The links of a lifting arm end their travel against round buffers, which need something to sit on. Each arm has eight, so 160 a year.

Datum: the inner face of the side plate that carries the stud; inward is positive.

- The plate is 6 mm aluminium with a reamed 12 mm hole. Outside it there is room only for a low screw head.
- The buffer is a urethane sleeve, 22 mm outside, 16 mm bore, 14 mm long, 95 Shore A. It must stay on without glue and be replaceable.
- The link's bar swings past from 1.75 to 16.75 mm, and its edge must strike only the sleeve.
- Worst load: 2.9 kN across the stud at the sleeve's middle, when the link rests there without air.

A turned stud with a spigot suits the reamed hole. The spigot is 5.5 mm long, 0.5 mm short of the plate's thickness, so an M6 screw and washer from outside pull the collar tight against the plate.

The collar is 1.5 mm thick. The bar begins at 1.75 mm, so it passes the collar and strikes only urethane. The stud ends level with the sleeve, at 15.5 mm.

To hold the sleeve, the stud is 16.5 mm across and stretches it by 0.5 mm. In the middle is a 15 mm groove, 3 mm wide, over which the urethane springs back and locks. It can still be pulled off.

The load acts 8.5 mm from the plate: 2,900 x 8.5 = 24.7 N·m. If the 12 mm spigot with its M6 hole took all of that, it would see about 155 MPa. C45 carries this twice over, which 6061 aluminium, with a yield of 276 MPa, would not.

CAD program (CadQuery, mm):

```python
"""Stop stud."""

import cadquery as cq

PITCH = 1  # M6
LEAD = 0.5  # lead-in of seats and shaft ends

SLEEVE_STRETCH = 0.5
CHEEK_T = 6
SPIGOT_D = 12
STOP_SLEEVE, STUD_COLLAR, STUD_GROOVE = (22, 16, 14), 1.5, 15
STUD_D = STOP_SLEEVE[1] + SLEEVE_STRETCH
START, END = 0.5 - CHEEK_T, STUD_COLLAR + STOP_SLEEVE[2]
GROOVE_START, GROOVE_END = 7, 10
TAP_D, TAP_DEPTH = 6, 12


def disc(d, start, end):
    return cq.Workplane("XY", origin=(0, 0, start)).circle(d / 2).extrude(end - start)


# The shaft, with every outer corner chamfered
spigot = disc(SPIGOT_D - 0.03, START, 0).faces("<Z").edges().chamfer(LEAD)
collar = disc(STOP_SLEEVE[0], 0, STUD_COLLAR).edges("%CIRCLE").chamfer(LEAD)
neck = disc(STUD_D, STUD_COLLAR, GROOVE_START).faces(">Z").edges().chamfer(LEAD)
groove = disc(STUD_GROOVE, GROOVE_START, GROOVE_END)
head = disc(STUD_D, GROOVE_END, END).edges("%CIRCLE").chamfer(LEAD)
piece = spigot.union(collar).union(neck).union(groove).union(head)

# Blind threads are drilled deeper than they are finished.
piece = piece.cut(disc(TAP_D, START, START + TAP_DEPTH))
piece = piece.cut(disc(TAP_D - PITCH, START, START + TAP_DEPTH + 3 * PITCH))

result = piece
```
